This cap closes the upstream side of the gear case that moves the turbine's spear. A nut turns in the case and drives a 36 mm lead screw through it. Depths count outward from the lid's face.

The lid has a 90 mm bore and six M8 threads on a 110 mm circle, one of them at the top. In the bore, the outer ring of a 50/90 thrust bearing ends at -10 mm. The cap holds that ring, and only that ring, against up to 27 kN. A shim of nominally 0.5 mm under the cap sets the end play.

The nut's 48 mm neck ends at +2 and needs a 48×62×8 lip seal, since oil stands 45 mm above the axis. The screw comes out to +8 and its grease nipple to +23, pushing air and old grease ahead. A grease gun must reach the nipple with the cap on. Stay within 60 mm of the lid. We need 40 a year.

Spigot, seal seat and screw room must share one axis, so the cap is turned from S235 bar with all three in one chucking.

The 89.9 mm spigot is 10.5 mm long, which is the bearing's depth plus the shim. Its end is relieved inside 76 mm, so it presses on the outer ring alone. The flange is 130 mm across and 10 mm thick, with six 9 mm holes. Between spigot and bolts, 27 kN acts on a 10 mm lever: 27,000 × 10 / (282 × 10² / 6) = 57 MPa.

The seal sits in a 62 mm bore. Behind it the room narrows to 38 mm, 1 mm clear of the screw all round, and ends 1.5 mm beyond the nipple. A 10 mm hole at the bottom stays open, so that the advancing screw can push out air and spent grease. A threaded M20 hole in the end, normally plugged, lets the grease gun in.

Oil also comes through the bearing to the shim, where bare metal on metal would let it out. So the shim is picked dry for the end play, and then both its faces go on with liquid sealant, which the bolts squeeze thin.

CAD program (FreeCAD, mm):

```python
"""Screw cap. Takes the rear thrust bearing's load, holds the nut's seal and covers the end of the lead screw.

z = 0 is the flange's underside, which lies on the shim, 0.5 outside the lid's face; Z points outward and Y up.
Both faces of the shim go on with liquid sealant, as oil reaches them through the bearing.
"""

import FreeCAD as App
import Part
from FreeCAD import Vector
from math import cos, radians, sin

SPIGOT = 0.1
PLUG_THREAD = (20, 1.5)
CASE_L = 115
LID_T = 22
NUT_BEARING = (50, 90, 20)
BOSS_OUT = 107
NUT_SEAL = (48, 62, 8)
NUT_WAY_D = 76
SCREW_CAP, CAP_ROOM = (54, 38), (38, 24)
CAP_FLANGE, CAP_CIRCLE, CAP_SHIM = (130, 10), 110, 0.5
CAP_VENT_D = 10
CAP_SPIGOT_L = CASE_L + LID_T + CAP_SHIM - BOSS_OUT - NUT_BEARING[2]
CLEARANCE = {4: 4.3, 5: 5.5, 6: 6.6, 8: 9, 10: 11, 12: 13.5, 16: 17.5, 20: 22}


def polar(r, angle):
    return r * cos(radians(angle)), r * sin(radians(angle))


def circle_of(d, count):
    """Places on a bolt circle, the first of them half a pitch from +X."""
    return [polar(d / 2, 180 / count + k * 360 / count) for k in range(count)]


def corner(x, z, r, start, middle, end):
    """An arc about (x, z) in the XZ plane, through three angles."""
    points = [polar(r, angle) for angle in (start, middle, end)]
    return Part.Arc(*[Vector(x + px, 0, z + pz) for px, pz in points]).toShape()


NUT_ROOM_R = NUT_SEAL[0] / 2 + 2
CAP_HOLES = circle_of(CAP_CIRCLE, 6)
CAP_VENT = Vector(0, 0, CAP_ROOM[1] - 6)
CAP_SEAL_AT = 2 - CAP_SPIGOT_L


def screw_cap_blank():
    (d, high), (flange, thick), spigot, floor = SCREW_CAP, CAP_FLANGE, (NUT_BEARING[1] - SPIGOT) / 2, CAP_SEAL_AT + NUT_SEAL[2]
    room = [(0, CAP_ROOM[1]), (CAP_ROOM[0] / 2, CAP_ROOM[1]), (CAP_ROOM[0] / 2, floor + 4), (NUT_ROOM_R, floor + 4), (NUT_ROOM_R, floor), (NUT_SEAL[1] / 2, floor),
            (NUT_SEAL[1] / 2, CAP_SEAL_AT + 0.5), (NUT_SEAL[1] / 2 + 0.5, CAP_SEAL_AT), (NUT_WAY_D / 2, CAP_SEAL_AT), (NUT_WAY_D / 2, -CAP_SPIGOT_L)]
    outside = [(spigot - 1, -CAP_SPIGOT_L), (spigot, -CAP_SPIGOT_L + 1), (spigot, 0), (flange / 2, 0),
               (flange / 2, thick - 1), (flange / 2 - 1, thick), (d / 2 + 1, thick)]
    points = [(0, high)] + room + outside
    edges = Part.makePolygon([Vector(r, 0, z) for r, z in points]).Edges
    edges += [
        corner(d / 2 + 1, thick + 1, 1, 270, 225, 180),
        Part.makeLine(Vector(d / 2, 0, thick + 1), Vector(d / 2, 0, high - 4)),
        corner(d / 2 - 4, high - 4, 4, 0, 45, 90),
        Part.makeLine(Vector(d / 2 - 4, 0, high), Vector(0, 0, high)),
    ]
    return Part.Face(Part.Wire(edges)).revolve(Vector(0, 0, 0), Vector(0, 0, 1), 360)


(d, high), thick = SCREW_CAP, CAP_FLANGE[1]
holes = [Part.makeCylinder(CLEARANCE[8] / 2, thick, Vector(x, y, 0)) for x, y in CAP_HOLES]
# always open: air and spent grease leave here as the screw comes in
holes.append(Part.makeCylinder(CAP_VENT_D / 2, d / 2 + 1, CAP_VENT, Vector(0, -1, 0)))
# plugged; lets the grease gun reach the screw's nipple
holes.append(Part.makeCylinder(PLUG_THREAD[0] / 2, high - CAP_ROOM[1], Vector(0, 0, CAP_ROOM[1])))

result = screw_cap_blank().cut(holes).removeSplitter()
Part.show(result)
```
